- Sets the distance between two 625 ball bearings (5 x 16 x 5) that carry a motor cradle on a turning shaft.
- From the inner face of one bearing to the inner face of the other: 24 mm.
- Between them runs a bore of 16.04 mm, in line with both; the outer rings stand still.
- The outer rings' faces run from 13.5 to 16 mm in diameter. The inner rings, 8.5 mm outside, turn with the 5 mm shaft and must touch nothing.
- The bearings are pushed home by thumb against this part, with about 50 N.
- One for each robot, 12 robots a year; dry, indoors.

It may press on the outer rings only, so it has to be a thin tube that nearly fills the bore. Drawn aluminium tube of 15 mm with a 1 mm wall is a stock size; sawn to 24 mm and deburred, it is finished.

Its outside leaves 0.5 mm to the bore all round, so it drops in. The end bears on the outer ring from 13.5 to 15 mm, about 34 mm², and the 50 N of assembly make 1.5 MPa. The 13 mm bore stays more than 1.5 mm away from the turning inner rings and further from the shaft. A shoulder in the bore would do the same, but then both seats couldn't be bored in one pass from one side.

The part in CadQuery (millimetres):

```python
"""Bearing spacer."""

import cadquery as cq

SPACER_WALL = 1
BEARING_W = 5
MOTOR_Z = 37
CRADLE_SEAT_Z = 6
BEARING_SPACER_D = 15
MOTOR_PLATE_T = 3
BEARING_SPACER_L = MOTOR_Z + MOTOR_PLATE_T - CRADLE_SEAT_Z - 2 * BEARING_W
outer = BEARING_SPACER_D
bore = BEARING_SPACER_D - 2 * SPACER_WALL
length = BEARING_SPACER_L

result = cq.Workplane("XY").circle(outer / 2).circle(bore / 2).extrude(length)
```
